Needed: 1,500 a year of the rear end bell of a servo motor, which supports the sliding rear bearing and the resolver.

Datum: housing end face and shaft axis; z rearward, x right and y up seen from the rear, angles anticlockwise from x; mm.

- Housing: bore 131, 71 deep, its wall unbroken for the first 8; M6 threads (±63, ±36); 4 mm dowel (−36, −61).
- Bearing: 52 × 15, from z −54; 230 N radial. It must slide but not creep. A wave spring behind it, 51 across, works at 2.4 height and 140 N.
- Live coil ends: bore 89, reaching z −31.
- Resolver: 52.38 diameter, z −32 to −17.5, then 48 to z −6; turned for setting, then clamped by three M3 screws on a 59.4 circle from 100°.
- Feedback cable with 8-way plug: enters from above at 130°; tied down by an M3 mount at 185°, 62 circle.
- Cover: face at z 10, spigot 77.91 × 7, four M4 screws on a 90 circle at 45°.
- IP65, about 100 °C.

The load is light but the shape is deep and stepped, which suits a casting. At 1,500 a year a permanent mould pays, and A356 fills it well. Cast walls have at least 2° of draft.

A nose 66 mm across reaches forward inside the coil ends and leaves about 7 mm of wall round the bearing. Its bore is 52.02 mm, so the outer ring can slide; an O-ring in a groove there keeps it from turning. The bore ends 2.4 mm behind the bearing, which sets the spring's working height.

The resolver has a turned seat in a 78 mm well, wide enough for its clamps and plug. A port 24 mm wide lets the cable in from above.

The cover's screw holes are drilled 11.9 mm deep in a disc of 10 mm, so four ribs, 5 mm high, close their ends. The M6 holes would leave only 1.6 mm to the edge of the 155 mm disc, so each has an ear round it.

The model, in FreeCAD:

```python
"""Rear bell."""

import math
import FreeCAD as App
import Part
from FreeCAD import Vector

LEAD, EDGE = 1, 0.5
SPIGOT_PLAY = 0.09
SLIDE_PLAY = 0.02
CLEAR = {3: 3.4, 4: 4.5, 6: 6.6, 8: 9}
PITCH = {3: 0.5, 4: 0.7, 6: 1, 8: 1.25}
TAP_DRILL = {3: 2.5, 4: 3.3, 6: 5, 8: 6.8}
DRILL_POINT = 140
SPIGOT_L = 7
CORD_GROOVE_W = 2.7
CORD_GROOVE_H = 1.5
CORD_BACK = 3
DOWEL_SLIP_D = 4.1
HOUSING_AT, HOUSING_L = 46, 230
REAR_AT = HOUSING_AT + HOUSING_L
REAR_SEAT_D = 131
CAST_EDGE_R = 1.2
CAST_R = 4
REAR_D = 52
REAR_W = 15
REAR_BEARING_AT = 222
RACE_GROOVE_D, RACE_GROOVE_AT = 55.4, REAR_BEARING_AT + REAR_W / 2
SPRING_AT = REAR_BEARING_AT + REAR_W
SPRING_ROOM = 2.4
RESOLVER_AT = 244
RESOLVER_D = 52.4
RESOLVER_SEAT = 12
CLAMP_CIRCLE = 59.4
CLAMP_M = 3
CLAMP_DEPTH = 7
REAR_BELL_D, REAR_BELL_T, DIE_DRAFT = 155, 10, 2
EAR_X = 63
EAR_Y = 36
EAR_D = 15
EAR_M = 6
EARS = [(EAR_X, EAR_Y), (-EAR_X, EAR_Y), (-EAR_X, -EAR_Y), (EAR_X, -EAR_Y)]
REAR_DOWEL = (-36, -61)
RIM_BORE, DRUM_D, DRUM_AT, NOSE_D, NOSE_AT, WELL_D, SPRING_STOP_D = 117, 90, 250, 66, 220, 78, 42
RIB_W, RIB_H = 11, 5
PORT_ANGLE, PORT_W, PORT_D = 130, 24, 68.5  # a cast port in the drum, plumb under the feedback receptacle, passes the resolver's plug
MOUNT_ANGLE = 185
MOUNT_CIRCLE = 62
WELL_AT = RESOLVER_AT + RESOLVER_SEAT
COVER_D = 100
COVER_CIRCLE = 90
COVER_M = 4
COVER_DEPTH = 10.5
COVER_AT = REAR_AT + REAR_BELL_T

ORIGIN, AXIS = Vector(0, 0, 0), Vector(0, 0, 1)


def polar(r, angle):
    return r * math.cos(math.radians(angle)), r * math.sin(math.radians(angle))


def circle_of(d, count, start=0):
    return [polar(d / 2, start + 360 * k / count) for k in range(count)]


def slope(angle):
    return math.tan(math.radians(angle))


def outline(*corners):
    """Points (diameter, z) of a turned outline; a corner's third number is its chamfer."""
    points = []
    for k, (d, z, *cut) in enumerate(corners):
        if not cut:
            points.append((d, z))
            continue
        for to_d, to_z, *_ in (corners[k - 1], corners[(k + 1) % len(corners)]):
            share = cut[0] / math.hypot((to_d - d) / 2, to_z - z)
            points.append((d + (to_d - d) * share, z + (to_z - z) * share))
    return points


def closed_wire(runs):
    """The closed wire through single points and arcs of three points, with lines across the gaps."""
    edges = []
    for k, run in enumerate(runs):
        last = runs[k - 1][-1]
        if last.distanceToPoint(run[0]) > 1e-6:
            edges.append(Part.LineSegment(last, run[0]).toShape())
        if len(run) == 3:
            edges.append(Part.Arc(*run).toShape())
    return Part.Wire(edges)


def arc_points(x, y, z, r, start, end):
    """Three points of the arc about (x, y, z) between two angles."""
    return [Vector(x + dx, y + dy, z) for dx, dy in (polar(r, a) for a in (start, (start + end) / 2, end))]


def section(points, rounded=(), radius=0):
    """The half section through these points (diameter, z), with the corners of those numbers rounded."""
    corners = [Vector(d / 2, 0, z) for d, z in points]
    runs = []
    for k, corner in enumerate(corners):
        if k not in rounded:
            runs.append([corner])
            continue
        before = (corners[k - 1] - corner).normalize()
        after = (corners[(k + 1) % len(corners)] - corner).normalize()
        half = before.getAngle(after) / 2
        reach = radius / math.tan(half)
        middle = corner + (before + after).normalize() * (radius / math.sin(half) - radius)
        runs.append([corner + before * reach, middle, corner + after * reach])
    return Part.Face(closed_wire(runs))


def to_axis(points):
    """The half section between an outline and the axis."""
    return section([(0, points[0][1]), *points, (0, points[-1][1])])


def turned(face):
    return face.revolve(ORIGIN, AXIS, 360)


def drill_depth(m, depth):
    """A tap drill runs two pitches past the thread."""
    return depth + 2 * PITCH[m]


def blind(d, depth, thread=None, point=DRILL_POINT):
    """The room of a drilled hole down from z = 0, with its point; thread is (diameter, depth)."""
    top = [(thread[0], 0), (thread[0], -thread[1]), (d, -thread[1])] if thread else [(d, 0)]
    return turned(section([(0, 0), *top, (d, -depth), (0, -depth - d / 2 / slope(point / 2))]))


def tapped(m, depth):
    return blind(TAP_DRILL[m], drill_depth(m, depth), (m, depth))


def cord_groove(d, z):
    """The section of an O-ring groove about z, in a spigot for a bore of d."""
    root, half = d - 2 * CORD_GROOVE_H, CORD_GROOVE_W / 2
    return section([(root, z - half), (d, z - half), (d, z + half), (root, z + half)])


CLAMP_HOLES = circle_of(CLAMP_CIRCLE, 3, 100)
MOUNT_HOLE = polar(MOUNT_CIRCLE / 2, MOUNT_ANGLE)
COVER_HOLES = circle_of(COVER_CIRCLE, 4, 45)
REAR_SPIGOT = outline((RIM_BORE, -SPIGOT_L), (REAR_SEAT_D - SPIGOT_PLAY, -SPIGOT_L, EDGE), (REAR_SEAT_D - SPIGOT_PLAY, 0))
REAR_SEAT = [(d, z - REAR_AT) for d, z in outline(
    (NOSE_D, NOSE_AT), (REAR_D + SLIDE_PLAY, NOSE_AT, LEAD), (REAR_D + SLIDE_PLAY, SPRING_AT + SPRING_ROOM),
    (SPRING_STOP_D, SPRING_AT + SPRING_ROOM), (SPRING_STOP_D, RESOLVER_AT + 3))[1:]]
WELL = [(d, z - REAR_AT) for d, z in outline(
    (COVER_D, COVER_AT), (WELL_D, COVER_AT, LEAD), (WELL_D, WELL_AT), (RESOLVER_D, WELL_AT, EDGE), (RESOLVER_D, RESOLVER_AT), (SPRING_STOP_D, RESOLVER_AT))[1:]]


def disc_wire(z, inset):
    """The eared disc's outline at z, drawn in by inset, with its inner corners rounded."""
    ear_r = math.hypot(EAR_X, EAR_Y)
    round_r = REAR_BELL_D / 2 + CAST_R
    turn = math.acos((round_r ** 2 + ear_r ** 2 - (EAR_D / 2 + CAST_R) ** 2) / (2 * round_r * ear_r))
    spread = math.degrees(math.atan2(round_r * math.sin(turn), round_r * math.cos(turn) - ear_r))
    turn = math.degrees(turn)
    angles = [math.degrees(math.atan2(y, x)) % 360 for x, y in EARS]
    runs = []
    for (x, y), a, following in zip(EARS, angles, [*angles[1:], angles[0] + 360]):
        runs += [
            arc_points(*polar(round_r, a - turn), z, CAST_R + inset, a - turn + 180, a - spread + 180),
            arc_points(x, y, z, EAR_D / 2 - inset, a - spread, a + spread),
            arc_points(*polar(round_r, a + turn), z, CAST_R + inset, a + spread + 180, a + turn + 180),
            arc_points(0, 0, z, REAR_BELL_D / 2 - inset, a + turn, following - turn),
        ]
    return closed_wire(runs)


def rib_wire(z, inset):
    """A rib's outline at z, along x, drawn in by inset."""
    middle = (DRUM_D + RIM_BORE) / 4
    x, y = ((RIM_BORE - DRUM_D) / 2 + 2) / 2 - inset, RIB_W / 2 - inset
    return Part.makePolygon([Vector(middle + i * x, j * y, z) for i, j in ((-1, -1), (1, -1), (1, 1), (-1, 1), (-1, -1))])


def port_wire(z, inset):
    """The port's outline at z, along x, drawn in by inset, with its corners rounded."""
    r = CAST_EDGE_R - inset
    far, y = DRUM_D / 2 + CAST_R - CAST_EDGE_R, PORT_W / 2 - CAST_EDGE_R
    near = math.sqrt((PORT_D / 2 + CAST_EDGE_R) ** 2 - y ** 2)
    a = math.degrees(math.atan2(y, near))
    return closed_wire([
        arc_points(far, -y, z, r, -90, 0),
        arc_points(far, y, z, r, 0, 90),
        arc_points(near, y, z, r, 90, 180 + a),
        arc_points(0, 0, z, PORT_D / 2 + inset, a, -a),
        arc_points(near, -y, z, r, 180 - a, 270),
    ])


def rear_bell_skin():
    """The rear bell without its bores: eared disc, spigot rim, ribs, resolver drum with its port, and bearing nose."""
    drum, nose, lean = DRUM_AT - REAR_AT, NOSE_AT - REAR_AT, 2 * slope(DIE_DRAFT)
    disc = Part.makeLoft([disc_wire(0, 0), disc_wire(REAR_BELL_T, REAR_BELL_T * slope(DIE_DRAFT))], True, True)
    core = turned(to_axis([(RIM_BORE - 1, nose), (RIM_BORE - 1, -SPIGOT_L), *REAR_SPIGOT[1:]]))
    skin = disc.fuse(core).removeSplitter()

    deep = nose - 1
    hollow = [(NOSE_D + (deep - nose) * lean, deep), (NOSE_D + (drum - nose) * lean, drum), (DRUM_D, drum), (DRUM_D - drum * lean, 0),
              (RIM_BORE - SPIGOT_L * lean, 0), (RIM_BORE - (deep + SPIGOT_L) * lean, deep)]
    skin = skin.cut(turned(section(hollow, (1, 2, 3, 4), CAST_R - 1)))

    rib = Part.makeLoft([rib_wire(0, 0), rib_wire(-RIB_H, RIB_H * slope(2 * DIE_DRAFT))], True, True)
    skin = skin.multiFuse([rib.rotated(ORIGIN, AXIS, 45 + 90 * k) for k in range(4)]).removeSplitter()

    port_at, port_h = drum - CAST_R, CAST_R - drum - RIB_H - EDGE
    port = Part.makeLoft([port_wire(port_at, 0), port_wire(port_at + port_h, port_h * slope(DIE_DRAFT))], True, True)
    return skin.cut(port.rotated(ORIGIN, AXIS, PORT_ANGLE))


bell, groove = rear_bell_skin(), RACE_GROOVE_AT - REAR_AT
holes = [
    (tapped(COVER_M, COVER_DEPTH), [Vector(x, y, REAR_BELL_T) for x, y in COVER_HOLES]),
    (tapped(CLAMP_M, CLAMP_DEPTH), [Vector(x, y, WELL_AT - REAR_AT) for x, y in [*CLAMP_HOLES, MOUNT_HOLE]]),
]
for room in (to_axis(REAR_SEAT), to_axis(WELL), cord_groove(REAR_SEAT_D, -CORD_BACK)):
    bell = bell.cut(turned(room))
bell = bell.cut(Part.makeCylinder(RACE_GROOVE_D / 2, CORD_GROOVE_W, Vector(0, 0, groove - CORD_GROOVE_W / 2)))
for x, y in EARS:
    bell = bell.cut(Part.makeCylinder(CLEAR[EAR_M] / 2, REAR_BELL_T + 2, Vector(x, y, -1)))
bell = bell.cut(Part.makeCylinder(DOWEL_SLIP_D / 2, REAR_BELL_T + 2, Vector(*REAR_DOWEL, -1)))
for hole, places in holes:
    for place in places:
        bell = bell.cut(hole.translated(place))

result = bell.removeSplitter()
Part.show(result)
```
